- A hood over a biosafety cabinet's exhaust outlet. It must keep the outlet clear even when someone lays things on top of the cabinet.
- Datum: outlet's centre, on the roof.
- Round the outlet stands a raised seat, 418 front to back, 668 across and 40 high.
- Four M5 studs, 8.5 mm tall, at 350 front to back by 722 across.
- Screw ends project from the front to 222 mm before the centre. The cabinet's back is 260 behind it.
- 320 mm is free above the roof.
- Air: 0.133 m³/s of filtered exhaust, with little back pressure.
- Room air, visible, wiped down.
- One per cabinet, 2,000 a year.

This part sees only clean air and is on show, so painted mild steel will do: 1.2 mm DC01, laser cut, bent and powder coated.

The hood is closed on top, at the front and at both ends, and open at the back. Nothing laid on the roof in front or on the hood itself can then cover the outlet. It is 430 x 690 mm, which clears the raised seat and stops 7 mm short of the screw ends at the front.

Its top is 139 mm above the roof. Above the 40 mm seat that leaves about 98 x 688 mm of open back, or 0.067 m². The exhaust leaves at 2 m/s, a velocity pressure of only 2.4 Pa.

All this needs room behind the cabinet. With its back against a wall, only 45 mm is open behind the hood, and a box laid on the hood can cover that too. The air is then left with the two ends of the gap, each 45 x 139 mm, or 0.0125 m² together. It would have to leave at 11 m/s, a velocity pressure of 68 Pa. The installation instructions must therefore ask for 300 mm free behind the cabinet: the two ends alone then give 0.096 m².

The two end walls turn outward in 26 mm feet with 6 mm holes over the studs, so the nuts go on from outside.

The model, in build123d:

```python
"""Exhaust cover. Open toward the back, so that nothing laid on the roof blocks the exhaust.

Drawn upside down: the origin is the middle of the top's outer face, 139 above the datum; x runs to the back and z down.
"""

from build123d import *

SKIN = 1.2
OVERALL_H = 1567
ROOF_Z = 1428
EXHAUST_AT = (-260, 180)
HOOD_W, HOOD_L = 430, 690
FLIP = Rot(180, 0, 0)
EXHAUST_SEAT = Pos(*EXHAUST_AT, ROOF_Z)
HOOD_SEATS = [EXHAUST_SEAT * p for p in GridLocations(HOOD_W - 80, HOOD_L + 32, 2, 2)]


def bent(plane, length, t, *points):
    """Bent sheet that lies to the left of the points. A third number is a bend's inside radius, if that isn't t."""
    near = [Vector(p[0], p[1]) for p in points]
    lefts = [Vector(a.Y - b.Y, b.X - a.X).normalized() for a, b in zip(near, near[1:])]
    far = [p + (a + b) * t / (1 + a.dot(b)) for p, a, b in zip(near, lefts[:1] + lefts, lefts + lefts[-1:])]
    bends = [((*p, t)[2], a.cross(b).Z > 0) for p, a, b in zip(points[1:], lefts, lefts[1:])]
    with BuildSketch(plane) as section:
        with BuildLine():
            FilletPolyline(near, radius=[r + t if outside else r for r, outside in bends])
            FilletPolyline(far, radius=[r if outside else r + t for r, outside in bends])
            Line(near[0], far[0])
            Line(near[-1], far[-1])
        make_face()
    extrude(section.sketch, length, dir=plane.z_dir)


def plate(plane, t, *corners, mode=Mode.ADD):
    with BuildSketch(plane) as outline:
        Polygon(*corners, align=None)
    extrude(outline.sketch, t, dir=plane.z_dir, mode=mode)


def flange(plane, t, a, b, height, lip=0, trim=None, relief=0, radius=None):
    """Folds the edge a-b of a plate (counter-clockwise) up, or down for a negative height; a positive lip points outward."""
    a, b = plane.from_local_coords(a), plane.from_local_coords(b)
    way, length, r = (a - b).normalized(), (a - b).length, radius or t
    start, end = trim or (2 * t + 0.2,) * 2
    section = Plane(b, x_dir=plane.z_dir.cross(way), z_dir=way)
    plate(section.offset(-relief), length + 2 * relief, *rectangle(-r - t, 0, 0, t), mode=Mode.SUBTRACT)
    legs = [(0 if height > 0 else -t, y, r) for y in (0, height)]
    bent(section.offset(end), length - start - end, t, (-r - 2 * t, 0), *legs, *([(lip, height)] if lip else []))


def rectangle(x0, y0, x1, y1):
    return [(x0, y0), (x1, y0), (x1, y1), (x0, y1)]


def pan(length, width, t, *flanges):
    """A rectangular plate with a (height, lip) flange, or None, on its -y, +x, +y and -x edge."""
    corners = rectangle(-length / 2, -width / 2, length / 2, width / 2)
    plate(Plane.XY, t, *corners)
    for a, b, legs in zip(corners, corners[1:] + corners, flanges):
        if legs:
            flange(Plane.XY, t, a, b, *legs)


def holes(d, places, reach=6):
    with Locations(*places):
        Cylinder(d / 2, 2 * reach, mode=Mode.SUBTRACT)


HOOD = Pos(*EXHAUST_AT, OVERALL_H) * FLIP

rise = OVERALL_H - ROOF_Z - SKIN
with BuildPart() as cover:
    pan(HOOD_W, HOOD_L, SKIN, (rise, 26), None, (rise, 26), (rise,))
    holes(6, [HOOD.inverse() * p for p in HOOD_SEATS])

result = cover.part
```
